Roof of a small drone: it carries the battery and closes the frame. One per craft, 200 a year.

From the craft's centre, x to the side and y to the tail, it rests on 5 mm posts at (±16, ±29) and (±10, 74.5), and on a 2 mm doubler over posts at (±17.2, -65.5). All take M3 screws. A camera mount is screwed on top over the four front positions.

The battery lies flat on the plate over the posts at y 29, so nothing may stand proud there. The screws for those two posts have flat countersunk heads, 6 mm across. Full thrust makes the battery weigh 18 N; assume the worst position between posts.

A camera barrel swings up between the front posts and crosses this level ahead of y -58.5. Provide a hole for a lead behind the camera mount's fingers, near y -23. At the tail an antenna holder rises past this level from y 78.8, and its upright channel for leads, 9.4 mm wide, opens between the rear posts. Low weight and low cost matter.

Posts at y -29 and 29 leave a longest span of 58 mm. The worst place for the 18 N is beside a pair of windows, 20 mm from one end: 18 × 20 × 38 / 58 = 236 N·mm. A 2 mm phenolic plate with 16 mm of width left there sees 22 MPa, against about 130 MPa. That allows cheap sheet, routed.

The waist is 27 mm wide and the plate swells only round the posts. A row of slots and three-cornered windows lightens the part that carries the battery.

At (±16, 29) the holes are countersunk to 6.4 mm, so the 6 mm heads lie flush under the battery. The other six holes are plain, 3.2 mm.

At the nose the plate splits into two prongs that reach the front posts. The edge between them lies at y -57.8, which leaves 0.7 mm behind the camera barrel at its steepest. The lead passes through a round 11.6 mm hole at y -23. The tail ends at y 78.3, 0.5 mm ahead of the antenna holder, and is cut back to y 72.3 over the channel.

CAD program (CadQuery, mm):

```python
"""Top plate."""

import math
import cadquery as cq

PLATE_T = 2
M3_CLEAR = 3.2
FLUSH_HEAD_D = 6
FLUSH_RIM = 0.2
TOP_SINK_D = FLUSH_HEAD_D + 2 * FLUSH_RIM  # these heads lie flush, so that the battery rests on the plate
FRONT_POST = (17.2, -65.5)
CENTRE_POST = (16, 29)
REAR_POST = (10, 74.5)
TOP_OUTLINE = [(0, -57.8), (9.6, -57.8, 4), (13.6, -70.3, 3.5), (21.8, -70, 4), (16, -46, 30), (17.2, -37, 10), (21.5, -29, 5), (13.6, -20, 12),
               (13.6, 19.5, 12), (22.2, 29, 4.8), (13.2, 39, 14), (14.2, 78.3, 3.6), (6.6, 78.3, 2.5), (4.3, 72.3, 2.5), (0, 72.3)]
TOP_SLOT_Y, TOP_PITCH = 2.5, 24
TOP_SLOT = [(0, -8.6, 2.2), (4, -3.6, 4), (4, 4.4, 4), (0, 8.6, 2.6)]
TOP_EYE = [(8.7, -5.6, 1.5), (8.7, 5.6, 1.5), (2.2, 0.8, 1.8)]
LEAD_WINDOW = (0, -23, 5.8)  # x, y, radius


def both(x, y):
    return [(x, y), (-x, y)]


def mirrored(half):
    """A whole outline from its half at x >= 0."""
    return [*half, *[(-c[0], *c[1:]) for c in reversed(half) if c[0]]]


def outline(corners):
    """A closed wire of lines and tangent arcs; a corner that lies on a straight run is passed over."""
    points = [cq.Vector(c[0], c[1]) for c in corners]
    turns = []
    for k, (corner, p) in enumerate(zip(corners, points)):
        back, on = (points[k - 1] - p).normalized(), (points[(k + 1) % len(points)] - p).normalized()
        half = back.getAngle(on) / 2
        if half < math.pi / 2 - 1e-6:
            radius = corner[2]
            reach = radius / math.tan(half)
            crown = p + (back + on).normalized() * (radius / math.sin(half) - radius)
            turns.append((p + back * reach, crown, p + on * reach))
    start, crown, end = turns[0]
    path = cq.Workplane("XY").moveTo(start.x, start.y).threePointArc(crown.toTuple()[:2], end.toTuple()[:2])
    for start, crown, end in turns[1:]:
        path = path.lineTo(start.x, start.y).threePointArc(crown.toTuple()[:2], end.toTuple()[:2])
    return path.close()


MOUNT_SCREWS = [*both(*FRONT_POST), *both(CENTRE_POST[0], -CENTRE_POST[1])]

slot = outline(mirrored(TOP_SLOT)).extrude(PLATE_T)
eye = outline(TOP_EYE).extrude(PLATE_T)
plate = outline(mirrored(TOP_OUTLINE)).extrude(PLATE_T)
for k in range(3):
    plate = plate.cut(slot.translate((0, TOP_SLOT_Y + k * TOP_PITCH, 0)))
for k in range(4):
    place = (0, TOP_SLOT_Y + (k - 0.5) * TOP_PITCH, 0)
    plate = plate.cut(eye.translate(place)).cut(eye.mirror("YZ").translate(place))

result = (
    plate.faces(">Z").workplane(origin=(0, 0, PLATE_T))
    .pushPoints([LEAD_WINDOW[:2]]).hole(2 * LEAD_WINDOW[2])
    .pushPoints([*MOUNT_SCREWS, *both(*REAR_POST)]).hole(M3_CLEAR)
    .pushPoints(both(*CENTRE_POST)).cskHole(M3_CLEAR, TOP_SINK_D, 90)
)
```
